Please design the top plate of a crystal puller's isolation valve. Under it is vacuum, above it air.

Origin: the pull axis. The housing's outline runs tight round circles of radius 330 mm at (0, 0), 290 at (120, 250) and 330 at (0, 500). Its rim has a seal groove 22.5 to 29.5 mm inside the edge.

On top:
- A receiving tube stands on (0, 0), its foot 400 mm inside and 510 outside. It is often lifted off; its O-ring, 415 x 7, must stay behind. Three 24 mm pins with M12 studs, 18 mm long, guide it down.
- The gate's spindle gland, 60 mm, is welded in at (-200, 250). Its drive stands on two posts with the same studs, at (-251, 209) and (-149, 291).
- For cleaning, the furnace lid, 1,720 kg with valve and water, hangs from this plate by two M16 hoist rings at (61, -299) and (-61, 299).

200 a year.

Two things set the thickness: the plate is a vacuum wall, and five studs screw into it. At 30 mm it takes threads 25 mm deep and still has 5 mm of solid metal under them, so none can leak.

It is cut by plasma from 304L plate, relieved of stress and only then faced, because both sides must stay flat for their seals. Bores, threads and groove follow on the mill.

The tube's O-ring lies in a dovetail groove, which holds it when the tube lifts off. The guide pins stand on a 535 mm circle, 0.5 mm clear of the foot.

Sixteen M8 screws hold the plate down. Their holes are 12 mm from the edge, outside the rim's seal, so they need no sealing of their own. When the lid is lifted they carry it: 1,720 x 9.81 = 17 kN. Each hoist ring takes 8.4 kN if the load hangs evenly. The screws do not share it evenly: the front ring stands between two of them, 11.5 and 18.5 degrees away, so the nearer takes up to 8.4 x 18.5 / 30 = 5.2 kN. The plate also pries on its edge, which lies 12 mm beyond the screw and 25 mm beyond the ring: 5.2 x 25 / 12 = 11 kN. An M8 screw of class 8.8 has a proof load of 21 kN, so screws of that class hold.

The model, in OpenSCAD:

```openscad
// Valve cover.

$fn = 96;
LARGE_FN = 240;  // facets of the outline, the throat and its groove
eps = 0.01;

THROAT = 400;  // bore of neck, valve and tube
CLEAR_8 = 9;  // clearance hole for M8
GROOVE_DEPTH = 0.78;

// The first count of n places on a pitch circle.
function places(d, n, start = 0, about = [0, 0], count = undef) =
    [for (k = [0 : (is_undef(count) ? n : count) - 1])
        about + d / 2 * [cos(start + 360 * k / n), sin(start + 360 * k / n)]];

function grid(us, vs) = [for (u = us, v = vs) [u, v]];

function both(size, middle = 0) = [middle - size, middle + size];

COLUMN_X = -690;
COLUMN_Y = 1550;
COLUMN = 350;
THROAT_SEAL = [415, 7];
VALVE = [[0, 0, 330], [120, 250, 290], [0, 500, 330]];  // its plan; the gate parks in the rear lobe
VALVE_COVER = 30;
VALVE_SCREWS = concat(
    places(636, 12, 180, count = 6),
    [[398, 250]],
    places(636, 12, 30, [0, 500], count = 6),
    grid([-318], [125, 250, 375])
);
GATE_PIVOT = [-200, 250];
GATE_ANGLE = atan2(GATE_PIVOT[1], -GATE_PIVOT[0]);
GATE_POSTS = grid([0], both(65));
SEAT_PINS = places(535, 3, -100);
PIVOT_OFF = 200;
JIB_PIVOT = [COLUMN_X + COLUMN / 2 + PIVOT_OFF, COLUMN_Y];
JIB_SWING = atan2(-JIB_PIVOT[1], -JIB_PIVOT[0]);
JIB_EYE_OFF = 305;
HOIST_HOLES = places(2 * JIB_EYE_OFF, 2, JIB_SWING);  // in the valve's cover, plumb under the jib's eyes

// The outline that a belt takes round circles [u, v, r].
module wrapped(circles) {
    hull()
        for (c = circles)
            translate([c[0], c[1]])
                circle(r = c[2], $fn = LARGE_FN);
}

// Cutter for holes from a up through the face at b.
module bore(d, a, b, at = [[0, 0]]) {
    for (p = at)
        translate([p[0], p[1], a])
            cylinder(d = d, h = b - a + eps);
}

// A groove that keeps its O-ring when what shuts on it lifts off.
module dovetail(seal, z) {
    middle = (seal[0] + seal[1]) / 2;
    bed = z - GROOVE_DEPTH * seal[1];
    mouth = 0.43 * seal[1];
    foot = 0.9 * seal[1];
    rotate_extrude($fn = LARGE_FN)
        polygon([
            [middle - foot, bed],
            [middle + foot, bed],
            [middle + mouth, z],
            [middle + mouth, z + eps],
            [middle - mouth, z + eps],
            [middle - mouth, z]
        ]);
}

module gate_posts() {
    translate(GATE_PIVOT)
        rotate([0, 0, 180 - GATE_ANGLE])
            bore(12, -25, 0, GATE_POSTS);
}

difference() {
    translate([0, 0, -VALVE_COVER])
        linear_extrude(height = VALVE_COVER)
            wrapped(VALVE);

    bore(THROAT, -VALVE_COVER - eps, 0, $fn = LARGE_FN);
    dovetail(THROAT_SEAL, 0);
    bore(60, -VALVE_COVER - eps, 0, [GATE_PIVOT]);
    bore(CLEAR_8, -VALVE_COVER - eps, 0, VALVE_SCREWS);
    bore(12, -25, 0, SEAT_PINS);
    gate_posts();
    bore(16, -25, 0, HOIST_HOLES);  // swivel hoist rings are screwed in here when the jib takes the lid
}
```
